In a toy aircraft this shaft joins a gear wheel below to a propeller above. Heights are from its lower end.

- Wheel: plastic, bore 2.95 mm, from 0 to 4.5, pressed on for good.
- Two ball bearings, bore 3 mm, at 5 to 7 and 21.1 to 23.1. The shaft is pushed up through them by hand, after they are fitted.
- Propeller: plastic hub, 3.04 mm bore, from 23.1 to at most 39. An M1.6 x 3 screw from the side, at 28.5, holds it.
- Parents change propellers: the hub must line up with the screw's thread by itself, and the torque should not hang on the screw.
- Torque 7.8 mN m, lift 0.53 N, damp grass.
- 160,000 a year.

Torque is no burden here: 16 x 7.8 / (π x 2.98³) is 1.5 MPa. The cross thread is what needs the diameter. A 3 mm shaft keeps 0.7 mm beside the 1.6 mm hole, where a 2 mm one would keep 0.2 mm.

The lowest 4 mm are knurled at 3.0 mm and bite into the wheel. Above that the shaft is ground to 2.98 mm, so it slips through both bearings by hand.

At the top, from 25.5 mm up, a flat is ground 0.4 mm deep. A hub with a matching flat goes on one way only, which brings its hole onto the thread, and the flat drives it. The thread starts in the flat. The shaft ends at 31 mm, 2.5 mm above the screw's axis.

Stainless 304 needs no plating against wet grass. At this volume the blanks are cut and chamfered on a header, then knurled, cross-drilled and tapped in a jig, deburred and ground. Both ends have 0.3 mm chamfers for the presses and bearings.

The model, in build123d:

```python
"""Rotor shaft."""

from build123d import *

GEAR_Z = 28
SHAFT_D, SHAFT_L, SHAFT_CHAMFER, KNURL_L = 3, 31, 0.3, 4
JOURNAL_D = SHAFT_D - 0.02  # a slip fit in the bearings
FLAT_AT, FLAT_Z = 1.1, 53.5  # the flat turns the hub's hole onto the shaft's, and drives it
CROSS_Z = 56.5
CROSS_D = 1.6
ON_BASE = (Align.CENTER, Align.CENTER, Align.MIN)

# The journal is ground to h6, and slips through both bearings; the cross hole is tapped M1.6. The knurl for the gear, KNURL_L long, is drawn plain
with BuildPart() as shaft:
    Cylinder(SHAFT_D / 2, KNURL_L, align=ON_BASE)
    Cylinder(JOURNAL_D / 2, SHAFT_L, align=ON_BASE)
    chamfer(shaft.faces().filter_by(Axis.Z).sort_by(Axis.Z)[::2].edges(), SHAFT_CHAMFER)
    with Locations((0, -FLAT_AT, FLAT_Z - GEAR_Z)):
        Box(SHAFT_D, SHAFT_D, SHAFT_L, align=(Align.CENTER, Align.MAX, Align.MIN), mode=Mode.SUBTRACT)
    with Locations((0, 0, CROSS_Z - GEAR_Z)):
        Cylinder(CROSS_D / 2, 2 * SHAFT_D, rotation=(90, 0, 0), mode=Mode.SUBTRACT)

result = shaft.part
```
